- Job: carries the vane of a hydraulic actuator and turns a robot's upper arm through 90°.
- Datum: the actuator's middle plane, plus toward the arm.
- Vane: its foot is 54 × 59.8 mm with 5.5 mm corners and sits 20 mm from the axis. Six M10 screws hold it, in two rows 33 mm apart, at −19, 0 and +19.
- Bearings: 70 × 100 × 19 mm, inner faces at ±50, each with a 0.5 mm shim inside it.
- Seals run on an 80 mm diameter between the bearings. Leak oil gathers at ±41, but only the plus side has a drain.
- Position sensor: bore 22 mm, from −80 to −104.
- Arm shaft: internal involute spline, module 1.25, 42 teeth, 25°, starting at +149. A shrink disc closes it on the teeth from +152 to +184.
- Torque: 1,950 N·m rated, 3,120 N·m at the relief setting.
- 12 a year.

The narrowest place that carries torque decides the material. Behind the spline the neck is 48.9 mm thick, just under the roots of the teeth, so that the hob can run out. There 3,120 N·m gives 136 MPa of shear, and 1,950 N·m gives 85. I use quenched and tempered 42CrMo4, turned and hobbed, with 8 mm blends at both ends of the neck.

The teeth run out to +188, past the shrink disc. Between the bearings the hub is 79.9 mm across, then steps to ground 70 mm journals. A grinding wheel can't finish a square root at ±49.5, any round it left would hold the shim off its shoulder, and the arm's torque crosses the plus one. So each root has an undercut 2.5 mm wide, 0.3 mm deep in the journal and 0.2 mm deep in the shoulder's face, with 0.6 mm radii and a shallow ramp at each end; at the 69.4 mm left there, 3,120 N·m gives only 48 MPa. Without the cut in the face, the 0.6 mm round would still stand 0.3 mm above the journal, under the shim. With it, the shim keeps a flat 2.3 mm wide. A 22 mm stub carries the sensor.

The vane's pocket is 54.1 mm wide, so the foot has 0.05 mm each side. Its flanks carry the torque and are held to ±0.02 mm.

Leak oil from the minus side needs a way across. An 11.5 mm gallery, 22 mm off the axis and opposite the vane, joins 2.5 mm cross holes at −41 and +41. A plug shuts its mouth.

The model, in CadQuery:

```python
"""Shoulder rotor."""

import math
import cadquery as cq

PX = (1, 0, 0)
NX = (-1, 0, 0)
UP = (0, 0, 1)
COARSE = {10: 1.5}  # ISO 261
EXPANDER = {14: 15}
DRILL_POINT = 118

PRESS_FIT = 0.02  # k5 on a journal, N7 in a seat
SHIM = 0.5  # DIN 988; the fitter chooses the thickness that sets each pair of bearings, and centres each vane between its plates

# cylindrical roller bearing NCF 2914, 70 x 100 x 19
BEARING_BORE, BEARING_WIDTH = 70, 19
BEARING_ROOM = 5  # left free on the side of a tapered roller bearing 32014's cage

# hollow-shaft position sensor: resolver, tachometer and two cam limit switches
FEEDBACK_BORE, FEEDBACK_HEIGHT = 22, 24
BOND_PLAY = 0.02

# involute spline
SPLINE_ANGLE = 25  # the hobs have 25 degrees, not the 30 of ISO 4156
MODULE, TEETH = 1.25, 42
PITCH_RADIUS = MODULE * TEETH / 2
TIP = PITCH_RADIUS + MODULE
ROOT = PITCH_RADIUS - 1.25 * MODULE
NECK = ROOT - 0.25  # where the hob runs out

# single-vane actuator about z, its middle at z = 0
HUB = 80
WIDTH = 60
STATOR = 40  # half the stator's length; the end plates' spigots fill it down to the width
FLANGE = 30
BOSS = 4  # pilot on each end plate
VANE = 54  # its thickness
FLOOR = 20  # of its pocket in the rotor, from the axis
CORNER = 5.5  # of that pocket
VANE_SCREW, VANE_ROW, VANE_PLACES = 10, 16.5, (-19, 0, 19)  # size, distance of the two rows from the middle, places along the axis
SIDE_PLAY = 0.1
FLANK_PLAY = 0.05
CORNER_SEAL = (2, 2.5)
SEAL_START, LEAK_SPREAD = 4, 4.5  # corner seal to first seal; leak groove to its two seals

FACE = STATOR + FLANGE
SHOULDER = FACE + BOSS - BEARING_WIDTH - BEARING_ROOM
LEAK_LEVEL = WIDTH / 2 + CORNER_SEAL[1] + SEAL_START + LEAK_SPREAD
VANE_ENGAGEMENT = 1.5 * VANE_SCREW


def polar(radius, angle):
    return (radius * math.cos(math.radians(angle)), radius * math.sin(math.radians(angle)))


def section(profile):
    """The half section of a turned piece, from axis to axis.

    Its corners are (radius, z) or (radius, z, size): a positive size rounds that corner, a negative one chamfers it.
    """
    sketch = cq.Workplane("XZ").moveTo(*profile[0])
    for before, corner, after in zip(profile, profile[1:], profile[2:]):
        at, size = cq.Vector(*corner[:2]), corner[2] if len(corner) > 2 else 0
        if not size:
            sketch = sketch.lineTo(at.x, at.y)
            continue
        back, on = (cq.Vector(*before[:2]) - at).normalized(), (cq.Vector(*after[:2]) - at).normalized()
        half = back.getAngle(on) / 2
        leg = size / math.tan(half) if size > 0 else -size
        start, end = at + back * leg, at + on * leg
        sketch = sketch.lineTo(start.x, start.y)
        if size > 0:
            crown = at + (back + on).normalized() * (size / math.sin(half) - size)
            sketch = sketch.threePointArc((crown.x, crown.y), (end.x, end.y))
        else:
            sketch = sketch.lineTo(end.x, end.y)
    return sketch.lineTo(*profile[-1]).close()


def half_tooth(r):
    """Half the angle that a tooth takes at radius r."""
    base = PITCH_RADIUS * math.cos(math.radians(SPLINE_ANGLE))
    involute = [math.tan(a) - a for a in (math.radians(SPLINE_ANGLE), math.acos(base / max(r, base)))]
    return math.degrees(math.pi / 2 / TEETH + involute[0] - involute[1])


def spline_outline(sketch):
    """Draws the section of the splined shaft, a tooth on +x."""
    low, middle, high = ROOT, (ROOT + TIP) / 2, TIP
    step = 360 / TEETH
    sketch = sketch.moveTo(*polar(low, -half_tooth(low)))
    for k in range(TEETH):
        sketch = (
            sketch.threePointArc(polar(middle, k * step - half_tooth(middle)), polar(high, k * step - half_tooth(high)))
            .lineTo(*polar(high, k * step + half_tooth(high)))
            .threePointArc(polar(middle, k * step + half_tooth(middle)), polar(low, k * step + half_tooth(low)))
            .lineTo(*polar(low, (k + 1) * step - half_tooth(low)))
        )
    return sketch.close()


def hole_cutter(at, along, *steps):
    """The room that a drilled or tapped hole takes, from `at` along `along`, square to y. steps: diameter and depth of each."""
    corners, reached = [(0, 0)], 0
    for d, depth in steps:
        corners += [(reached, d / 2), (depth, d / 2)]
        reached = depth
    corners.append((reached + corners[-1][1] / math.tan(math.radians(DRILL_POINT / 2)), 0))
    plane = cq.Plane(origin=at, xDir=along, normal=(0, 1, 0))
    return cq.Workplane(plane).polyline(corners).close().revolve(360, (0, 0), (1, 0))


def tapped(at, along, size, depth):
    pitch = COARSE[size]
    return hole_cutter(at, along, (size, depth), (round(size - pitch + 0.01, 1), depth + 2 * pitch))


# DIN 509 F 0.6 x 0.3: the grinding wheel runs out in it, and the shim lies flat. Each cut's length from the corner, its depth, and the ramp at its end
JOURNAL_UNDERCUT, FACE_UNDERCUT, UNDERCUT_ROUND = (2.5, 0.3, 1.1), (1.8, 0.2, 1.4), 0.6

JOURNAL = (BEARING_BORE + PRESS_FIT) / 2
JOURNAL_END = SHOULDER + BEARING_WIDTH


def hub_end():
    """The hub's shoulder, and the undercut at the root of its journal."""
    face = SHOULDER - SHIM
    (width, depth, run_out), (height, sunk, slope) = JOURNAL_UNDERCUT, FACE_UNDERCUT
    return [
        ((HUB - SIDE_PLAY) / 2, face, -0.8), (JOURNAL + height, face), (JOURNAL + height - slope, face - sunk, UNDERCUT_ROUND),
        (JOURNAL - depth, face - sunk, UNDERCUT_ROUND), (JOURNAL - depth, face + width - run_out, UNDERCUT_ROUND), (JOURNAL, face + width),
    ]


def lower(corners):
    return [(c[0], -c[1], *c[2:]) for c in reversed(corners)]


NECK_BLEND, NECK_RAMP = 8, 8  # neither end of a large rotor's neck has a sharp corner
SENSOR_CAP_THICKNESS = 10
SENSOR_JOURNAL = (FEEDBACK_BORE - BOND_PLAY) / 2
SHOULDER_TEETH = (140, 188)
SHOULDER_SHANK = [(JOURNAL, JOURNAL_END, -1), (NECK, JOURNAL_END, NECK_BLEND)]
SHOULDER_STUB = FACE + SENSOR_CAP_THICKNESS + FEEDBACK_HEIGHT
start, end = SHOULDER_TEETH
SHOULDER_PROFILE = [
    *lower([*hub_end(), (JOURNAL, JOURNAL_END, -1), (SENSOR_JOURNAL, JOURNAL_END), (SENSOR_JOURNAL, SHOULDER_STUB, -1), (0, SHOULDER_STUB)]),
    *hub_end(),
    *SHOULDER_SHANK,
    (NECK, start, NECK_BLEND),
    (TIP, start + NECK_RAMP),
    (TIP, end, -MODULE),
    (0, end),
]

GALLERY_X = -22
ROTOR_GALLERY = hole_cutter((GALLERY_X, 0, -JOURNAL_END), UP, (11.5, JOURNAL_END + LEAK_LEVEL + 2))  # it brings the minus side's leak oil to the plus side, which has the drain
ROTOR_PLUG = hole_cutter((GALLERY_X, 0, -JOURNAL_END), UP, (14, EXPANDER[14]))  # an expander plug is set against the step down to the passage
# across the rotor, from each leak groove to the gallery
LEAK_HOLES = [hole_cutter((-HUB / 2, 0, side * LEAK_LEVEL), PX, (2.5, HUB / 2 + GALLERY_X)) for side in (-1, 1)]
VANE_THREADS = [
    tapped((FLOOR, y, z), NX, VANE_SCREW, VANE_ENGAGEMENT + 2 * COARSE[VANE_SCREW])
    for y in (-VANE_ROW, VANE_ROW)
    for z in VANE_PLACES
]

shaft = section(SHOULDER_PROFILE).revolve(360, (0, 0), (0, 1))

blank = cq.Workplane("XY", origin=(0, 0, start)).circle(TIP + 1)
shaft = shaft.cut(spline_outline(blank).extrude(end - start))

# the pocket for the vane's foot
vane_pocket = (
    cq.Workplane("YZ", origin=(FLOOR, 0, 0))
    .rect(VANE + 2 * FLANK_PLAY, WIDTH)
    .extrude(HUB)
    .edges("|X")
    .fillet(CORNER)
)
shaft = shaft.cut(vane_pocket)

for hole in [*VANE_THREADS, ROTOR_GALLERY, ROTOR_PLUG, *LEAK_HOLES]:
    shaft = shaft.cut(hole)

result = shaft
```
